Forty times a year, a mast's upper arm must be hung on a fixed 6 mm pin so that it swings freely without rocking sideways. The hub stands on a flat eye of the arm, which has a 12 mm bore on the pin's axis and four M3 threads on a 19.6 mm circle; from that face the pin leaves 25 mm of length, and the arm's tube fitting begins 17 mm from the axis. An actuator loads the arm with up to 150 N across the pin, 23 mm from the same face, and the bearings available are 6 × 13 × 5 mm, in damp and dusty air.

Rocking is what the hub must prevent, so it uses nearly all the length that the pin leaves. It is 24 mm long with a bearing in each end, their centres 19 mm apart.

The 150 N acts just outside the far bearing. That bearing carries 150 × 20.5/19 = 162 N, and the near one only 12 N, in the other direction.

The part is round, so it is turned from aluminium 6061-T6, 25 mm in diameter. That stays 4.5 mm clear of the tube fitting. Both bearing seats are 5 mm deep. The 14 mm of metal between them has an 11 mm bore, so its shoulders touch the outer rings only.

Four 3.4 mm holes run the full length for long M3 screws into the eye. They leave 1.6 mm of metal to the bearing seats and 1 mm to the outside, so their drilling needs a jig.

CAD program (OpenSCAD, mm):

```openscad
// Bearing hub.

$fn = 96;

PATTERN_R = 9.8;  // hub pattern: holes on a 19.6 circle
HINGE_BEARING = [6, 13, 5];  // 686
HINGE_WEB_D = 11;
HUB_D = 25;
BEARING_HUB_L = 24;
CLEAR_3 = 3.4;
LEAD_IN = 0.4;
PRESS = 0.01;  // an N7 bearing seat lies so far under its ring
eps = 0.01;

// Four holes of the hub pattern.
module pattern(start) {
    for (a = [start : 90 : 359])
        rotate([0, 0, a]) translate([PATTERN_R, 0, 0]) children();
}

// A flat-bottomed bore down from z = 0, with a lead-in.
module seat(d, depth) {
    rotate_extrude()
        polygon([
            [0, eps],
            [d / 2 + LEAD_IN + eps, eps],
            [d / 2, -LEAD_IN],
            [d / 2, -depth],
            [0, -depth]
        ]);
}

// A cylinder up from z = 0, chamfered at both ends.
module chamfered_cylinder(d, h, c) {
    rotate_extrude()
        polygon([
            [0, 0],
            [d / 2 - c, 0],
            [d / 2, c],
            [d / 2, h - c],
            [d / 2 - c, h],
            [0, h]
        ]);
}

module hub() {
    difference() {
        chamfered_cylinder(HUB_D, BEARING_HUB_L, LEAD_IN);
        translate([0, 0, -eps])
            cylinder(d = HINGE_WEB_D, h = BEARING_HUB_L + 2 * eps);
        translate([0, 0, BEARING_HUB_L])
            seat(HINGE_BEARING[1] - PRESS, HINGE_BEARING[2]);
        rotate([180, 0, 0])
            seat(HINGE_BEARING[1] - PRESS, HINGE_BEARING[2]);
        pattern(45)
            translate([0, 0, -eps])
                cylinder(d = CLEAR_3, h = BEARING_HUB_L + 2 * eps);
    }
}

hub();
```
